The stator of a ten-pole servo motor has twelve teeth. Its coils are wound on bobbins beforehand, so they must go onto the teeth from outside, before a separate yoke closes the magnetic circuit. This sheet forms the teeth; 66 of them make a stack of 23.1 mm.

Radii and diameters are about the motor axis.

- Rotor: 31.3 mm across, turning at 5000 rpm. The gap should be about 0.35 mm and even all round.
- Gap field: about 0.9 T, alternating at 417 Hz.
- Bobbins: opening 4.3 mm wide, coil between radius 17 and 25 mm.
- Yoke: twelve inner flats at radius 25 mm, each with a groove 4.26 mm wide and 0.68 mm deep. It is fitted hot, along the axis.
- Need: 1,320,000 a year.

Twelve loose teeth would each add their error to the bore. I keep them together as a star, joined by thin bridges at the inside, so one punch sets the whole 32 mm bore and the 0.35 mm gap. The bore is punched first and the star is then blanked, from 0.35 mm electrical steel; thin sheet limits eddy losses at 417 Hz.

The teeth are straight, without tips, so the bobbins slide on. Each is 4.2 mm wide. It collects the flux of 8.4 mm of bore, so it carries 8.4 × 0.9/4.2 = 1.8 T, about as much as the steel takes usefully.

The bridges are 0.5 mm thick in the middle of the slot. They leak some flux from pole to pole but soon saturate; thicker ones would leak more.

Each tooth ends at radius 25.7 mm. It enters the yoke's groove with 0.06 mm of side play and presses on the groove's floor by 0.02 mm once the yoke cools.

The part in build123d (millimetres):

```python
"""Tooth lamination."""

from math import cos, radians, sin
from build123d import *

SHEET = 0.35
TEETH = 12
STATOR_BORE, BRIDGE, TOOTH_W, SLOT_FROM, SLOT_TO, TONGUE, PUNCH_R = 32, 0.5, 4.2, 17, 25, 0.7, 0.3


def polar(r, angle):
    return r * cos(radians(angle)), r * sin(radians(angle))


def star_outline():
    with BuildSketch() as star:
        pitch = 360 / TEETH
        corners = [(SLOT_FROM, -TOOTH_W / 2), (SLOT_TO + TONGUE, -TOOTH_W / 2), (SLOT_TO + TONGUE, TOOTH_W / 2), (SLOT_FROM, TOOTH_W / 2),
                   polar(STATOR_BORE / 2 + BRIDGE, pitch / 2)]
        Polygon(*[Vector(c).rotate(Axis.Z, k * pitch) for k in range(TEETH) for c in corners], align=None)
        fillet(star.vertices(), PUNCH_R)
    return star.sketch


with BuildPart() as sheet:
    extrude(star_outline(), SHEET)
    Hole(STATOR_BORE / 2)

result = sheet.part
```
